At the mouth of a water monitor's nozzle, this part breaks the stream into fog and guards the metal edge against knocks. It is glued onto a sliding aluminium sleeve. From the sleeve's shoulder, the seat is 130 mm across for 40 mm, then 108 mm for 9 mm to the end. In the fog setting, a hollow cone of water at 42 m/s, 50° off the axis, crosses a 120 mm circle about 60 mm ahead of the shoulder; about half of the 40 L/s should be broken up. In the jet setting the sleeve moves forward and the water passes inside. A camera bracket lies 92 mm from the axis, and its screw heads stand 2.2 mm further in. 100 are needed a year.

Guarding the edge and making fog both suit rubber, and EPDM stands water and weather. At this volume a compression mould is enough.

Twenty-four teeth stand on the 120 mm circle, 15.7 mm apart. They taper from 10 to 6 mm, and where the cone crosses them they are 7 mm thick, which blocks about 45% of the way round. They rise 14 mm from the front face, from 50 to 64 mm ahead of the shoulder, across the cone's path. Stopping 45% of the water's 1.7 kN puts about 32 N on each, 10 mm above its root, and some 3 MPa there. They will lean, and a spray test must show how much.

The body is a ring 176 mm across, nearly 2 mm inside the bracket's screw heads. Its front lip steps in to 108 mm and stands 1 mm ahead of the sleeve's end. Only the glue keeps the ring from sliding off forward: the water on the teeth pushes that way with 45% of 1.7 kN times cos 50°, about 0.5 kN, which is 0.03 MPa over the 130 mm seat. Twelve shallow flutes, 4 mm deep, run along the outside. The taper outside and on the teeth helps it out of the mould.

CAD program (build123d, mm):

```python
"""Shaper."""

import math
from collections import namedtuple
from build123d import *

Round = namedtuple("Round", "outside inside start threads", defaults=((), 0, ()))
PATTERN_SLEEVE = Round([(96, 25), (110, 24), (134, 6), (130, 40), (108, 9)], [(90, 88, 3), (88, 93), (88, 102, 8)], 105)
SHAPER_D = 176
SHAPER_L = 50
SHAPER_FLUTES = 12
FOG_TEETH, FOG_PCD, FOG_TOOTH = 24, 120, (10, 6, 14)  # root, tip, height
ON = (Align.CENTER, Align.CENTER, Align.MIN)
CUT = Mode.SUBTRACT


def outline(corners):
    """A face through corners (x, y) or (x, y, radius)."""
    edges, spans = [], []
    for before, corner, after in zip(corners[-1:] + corners[:-1], corners, corners[1:] + corners[:1]):
        p = Vector(corner[:2])
        if len(corner) == 2:
            spans.append((p, p))
            continue
        a, b = (Vector(before[:2]) - p).normalized(), (Vector(after[:2]) - p).normalized()
        half = math.acos(a.dot(b)) / 2
        reach = corner[2] / math.tan(half)
        spans.append((p + a * reach, p + b * reach))
        edges.append(Edge.make_three_point_arc(p + a * reach, p + (a + b).normalized() * corner[2] * (1 / math.sin(half) - 1), p + b * reach))
    edges += [Edge.make_line(a[1], b[0]) for a, b in zip(spans, spans[1:] + spans[:1]) if (a[1] - b[0]).length > 1e-6]
    face = Face(Wire(edges))
    return face if face.normal_at().Z > 0 else -face


(bore, step), (nose, _) = PATTERN_SLEEVE.outside[-2:]
root, tip, height = FOG_TOOTH
with BuildPart() as shaper:
    revolve(Plane.XZ * outline([(bore / 2, 0), (SHAPER_D / 2, 0), (SHAPER_D / 2 - 1, SHAPER_L, 3), (nose / 2, SHAPER_L), (nose / 2, step), (bore / 2, step)]), Axis.Z)
    with PolarLocations(SHAPER_D / 2 + 8, SHAPER_FLUTES, 15):
        Cone(12, 13, SHAPER_L, align=ON, mode=CUT)
    with Locations((0, 0, SHAPER_L)), PolarLocations(FOG_PCD / 2, FOG_TEETH):
        Cone(root / 2, tip / 2, height, align=ON)

result = shaper.part
```
